The throwing arm of a clay target thrower turns on this part, which hangs below the arm and rotates with it. Distances are measured down from the arm's underside.

- Arm: a flat seat with a 10.5 mm hole on the axis; the material there is 7.3 mm thick. The arm must come off for repair.
- Bearings: two flanged plain bushes, 14 mm bore, in a fixed housing. The upper flange's face is at 30 mm and the lower flange's at 94 mm. The upper face also carries the arm's weight.
- The arm must not lift out, and needs a little end play.
- Load: a spring pulls the arm's crank sideways with up to 1,070 N, along a line 37 mm down. The crank is fixed to the arm, so no driving torque passes through this part.
- Grit and rain; 5,000 throws a year.
- 2,000 a year.

The pull acts 37 mm below the joint with the arm, so the joint must hold 1,070 N × 37 mm = 40 N m against tipping. A wide seat does that: a hexagon 23.8 mm across flats, pulled up by an M10 bolt from above. Over its half width of 11.9 mm the bolt sees 3.3 kN. The same hexagon takes a 24 mm spanner while the bolt is tightened.

Below it a 19 mm collar reaches down to the upper bush and rests on its flange. Just under the hexagon it carries 34 N m, or 55 MPa round the 10 mm thread. The journal is turned to 13.96 mm; 8 µm of zinc all round brings it to 13.976 mm, within f7 (13.966 to 13.984 mm) for the 14 mm bushes. A circlip groove starts at 94.6 mm, which leaves 0.6 mm of end play.

Turning from hexagon bar makes seat, collar and journal from one piece. I use 42CrMo4, zinc plated against rain, with the journal turned smaller to leave room for the zinc.

CAD program (OpenSCAD, mm):

```openscad
// Shaft.

$fn = 96;
eps = 0.01;

HOUSING_L = 62;
HOUSING_LOW = 63;
ARM_Z = 156;
// the shaft bears on the arm by a hexagon, which a 24 spanner holds; M10
SEAT_AF = 23.812;
SEAT_T = 5;
TAPPED = 16;
// the journal is drawn as turned, and is f7 once plated
BUSH_WALL = 1;
JOURNAL_FIT = 0.04;
END_PLAY = 0.6;
SHAFT_BUSH = [14, 12];
// DIN 471
CIRCLIP_GROOVE = [[14, 13.4], [12, 11.5]];
CIRCLIP_GROOVE_W = 1.1;
STUB = 2.5;
COLLAR_D = 19;
COLLAR_L = ARM_Z - HOUSING_LOW - HOUSING_L - BUSH_WALL;
SHAFT_GROOVE_AT = COLLAR_L + HOUSING_L + 2 * BUSH_WALL + END_PLAY;

TAP_DRILL = 8.5;
DRILLED = TAPPED + 6;
DRILL_POINT = TAP_DRILL / 2 / tan(59);

module seat() {
    translate([0, 0, -SEAT_T])
        cylinder(d = SEAT_AF / cos(30), h = SEAT_T, $fn = 6);
}

module pin(d, shoulder, bore, groove_at) {
    r = (bore - JOURNAL_FIT) / 2;
    root = lookup(bore, CIRCLIP_GROOVE) / 2;
    groove_end = groove_at + CIRCLIP_GROOVE_W;

    rotate_extrude()
        polygon([
            [0, 0], [d / 2, 0], [d / 2, -shoulder], [r, -shoulder],
            [r, -groove_at], [root, -groove_at], [root, -groove_end], [r, -groove_end],
            [r, 0.7 - groove_end - STUB], [r - 0.7, -groove_end - STUB], [0, -groove_end - STUB]
        ]);
}

module tapped_hole() {
    rotate_extrude()
        polygon([
            [0, eps], [0, -DRILLED - DRILL_POINT], [TAP_DRILL / 2, -DRILLED],
            [TAP_DRILL / 2, -TAPPED], [5, -TAPPED], [5, eps]
        ]);
}

// Hangs under the arm by an M10 bolt: hexagon, neck, and a journal with a circlip's groove.
module hung_pin(d, shoulder, bore, groove_at) {
    difference() {
        union() {
            seat();
            pin(d, shoulder, bore, groove_at);
        }
        tapped_hole();
    }
}

hung_pin(COLLAR_D, COLLAR_L, SHAFT_BUSH[0], SHAFT_GROOVE_AT);
```
